Please design the pin on which both the handle and the cam of a bus plug's switch turn. The cam swings 64° and the handle 90°, so they also turn against each other.

Distances are from the outside of the handle wall. Going inward:
- wall, 0 to 3.5 mm, bored 8.3 mm
- front cam plate, 3.5 to 6.5 mm, bored 8.1 mm
- the handle's stud plate, 6.5 to 8.5 mm, bored 12.3 mm
- rear cam plate, 12.5 to 15.5 mm, bored 8.1 mm

Going outward, the handle's lock plate lies from 0.9 to 4.9 mm, bored 8.3 mm. The handle closes the hole beyond it.

The cam plates are riveted to each other, and the front one lies against the wall and takes any tilting. The worst sideways load comes with a welded contact: 393 N from the spring, 415 N across it from the contacts and 130 N from the hand, so √(393² + 415²) + 130 = 702 N at most. It works indoors. Yearly need: 3,000.

Four plates turn on or round this pin, and nothing outside the wall is free to hold it in. A collar solves that. It is 12 mm across and 6 mm long, so it fills the space between the cam plates, and once they are riveted together the pivot cannot slide out. It needs no thread or clip. The collar is also the bearing for the stud plate.

The rest is a plain 8 mm pin, 19.5 mm long. Its inner end is level with the back of the rear cam. Its outer end stops 4 mm outside the wall: that puts 3.1 mm of it in the lock plate and leaves 0.9 mm before the handle, so it never pushes the handle off.

In the wall, the worst load gives a bearing pressure of 702/(8 × 3.5) = 25 MPa, which is low for steel.

All surfaces are round about one axis, so it is turned from 13 mm free-cutting bar and zinc plated. Chamfers of 0.4 mm lead the ends into their holes.

The model, in CadQuery:

```python
"""Cam pivot. z = 0 is the collar's inner end, 12.5 mm in from the outside of the handle wall; z points outward."""

import cadquery as cq

SHEET = 1.5
PLATE = 2
LEVER = 3
STRAP = 4
WALL = SHEET + PLATE  # the handle wall with the mechanism plate behind it
PIVOT_D = 8
CAM_GAP = 6
CAM_HUB_D = 12
FRONT_CAM_Y = WALL + LEVER  # each plate is placed by its rear face
REAR_CAM_Y = FRONT_CAM_Y + CAM_GAP + LEVER

hub = cq.Workplane("XY").circle(CAM_HUB_D / 2).extrude(CAM_GAP)

pivot = (
    cq.Workplane("XY", origin=(0, 0, -LEVER))
    .circle(PIVOT_D / 2)
    .extrude(REAR_CAM_Y + STRAP)
    .edges("%CIRCLE")
    .chamfer(0.4)
    .union(hub)
)

result = pivot
```
